- Holds a drone's folding arm in its flying position, and is the stop it swings against.
- Datum: axis of the 22 mm arm tube when home, midway between two hub plates whose inner faces are at +15 and -15 mm.
- The tube swings in sideways from one side and must stop on the datum.
- On the closed side, two tapped sleeves 6 mm across stand between the plates, 18 and 25 mm from the tube's axis.
- On the open side, an M4 locking screw passes vertically 13.05 mm from the axis, behind the tube.
- A landing pushes the tube up with 555 N; full thrust does so with 376 N.
- Chemical mist, sun, dust.
- 2,000 a year.

The load is upward, so the clip fills the whole 30 mm between the plates. The tube then squeezes the upper jaw against the top plate instead of bending it. Over half the tube's width and the clip's 14 mm, 555 N is about 3.6 MPa, easy for 30 % glass-filled nylon.

The back of the seat is a half circle of 11.1 mm radius, which stops the tube. The jaws run on to 19 mm, with 1.4 mm lead-ins at their tips, far enough to take the locking screw through both.

The section is the same across the width, so it moulds in a simple two-part tool with 0.6 degree draft from the middle. A pocket through the back leaves walls of 2 to 3.5 mm round it, which avoids a thick lump behind the seat that would sink. The jaws are 3.9 mm thick, and nearly 6 mm where they join the seat, so a slight sink is to be expected there on the faces toward the plates. The sleeve and screw holes run across the mould's pull. They are drilled afterwards in a jig, which saves side cores.

CAD program (FreeCAD, mm):

```python
"""Arm clip."""

import math

import FreeCAD as App
import Part
from FreeCAD import Vector

HUB_GAP = 30
CLIP_W, CLIP_SEAT, CLIP_JAW, CLIP_TAIL = 14, 11.1, 19, 6
CLIP_BOLTS, CLIP_HOLE, CLIP_WALL = (18, 25), 6.1, 3.5  # the plates are screwed to tapped sleeves in each clip
CLIP_DRAFT = math.tan(math.radians(0.6))
LOCK_Y = -13.05
LOCK_HOLE = 4.1


def rounded(points, radii, x):
    """Edges through the inner points, with the material on their right drafted back at x."""
    inset = x * CLIP_DRAFT
    points = [Vector(x, y, z) for y, z in points]
    edges, last = [], None
    for before, corner, after, radius in zip(points, points[1:], points[2:], radii):
        n1 = Vector(1, 0, 0).cross(corner - before).normalize()
        n2 = Vector(1, 0, 0).cross(after - corner).normalize()
        miter = (n1 + n2) * (1 / (1 + n1.dot(n2)))
        if radius:
            # the arcs keep their centre along the draft, only their radius changes
            turn = radius if n1.cross(n2).x > 0 else -radius
            centre, reach = corner + miter * turn, turn + inset
            start, end = centre - n1 * reach, centre - n2 * reach
            middle = centre - (n1 + n2).normalize() * reach
        else:
            start = end = corner - miter * inset
        if last is not None:
            edges.append(Part.LineSegment(last, start).toShape())
        if radius:
            edges.append(Part.Arc(start, middle, end).toShape())
        last = end
    return edges


def arm_clip_blank():
    """The tube enters from -y between two stiff jaws: the upper one bears the thrust and the landing."""
    top, seat, back = HUB_GAP / 2, CLIP_SEAT, CLIP_BOLTS[1] + CLIP_TAIL
    near, far, inside = seat + CLIP_WALL, CLIP_BOLTS[1] + CLIP_WALL, top - CLIP_WALL
    # the first and last points only give the direction at the ends of the seat
    side = [(seat, seat), (0, seat), (3 - CLIP_JAW, seat), (-CLIP_JAW, seat + 1.4), (-CLIP_JAW, top), (back, top),
            (back, -top), (-CLIP_JAW, -top), (-CLIP_JAW, -seat - 1.4), (3 - CLIP_JAW, -seat), (0, -seat), (seat, -seat)]
    window = [(8, -inside), (far, -inside), (far, inside), (8, inside), (near, 2), (near, -2)]
    sides, windows = [], []
    for x in (0, CLIP_W / 2):
        edges = rounded(side, [0, 0, 0, 0, 2, 2, 0, 0, 0, 0], x)
        r = seat + x * CLIP_DRAFT
        edges.append(Part.Arc(Vector(x, 0, -r), Vector(x, r, 0), Vector(x, 0, r)).toShape())
        sides.append(Part.Wire(edges))

        edges = rounded(window[-1:] + window + window[:1], [1.5] * 6, x)
        edges.append(Part.LineSegment(edges[-1].Vertexes[-1].Point, edges[0].Vertexes[0].Point).toShape())
        windows.append(Part.Wire(edges))
    half = Part.makeLoft(sides, True, True).cut(Part.makeLoft(windows, True, True))
    return half.fuse(half.mirror(Vector(0, 0, 0), Vector(1, 0, 0))).removeSplitter()


holes = [Part.makeCylinder(CLIP_HOLE / 2, 2 * HUB_GAP, Vector(0, y, -HUB_GAP)) for y in CLIP_BOLTS]
holes.append(Part.makeCylinder(LOCK_HOLE / 2, 2 * HUB_GAP, Vector(0, LOCK_Y, -HUB_GAP)))
clip = arm_clip_blank().cut(holes)

result = clip
Part.show(result)
```
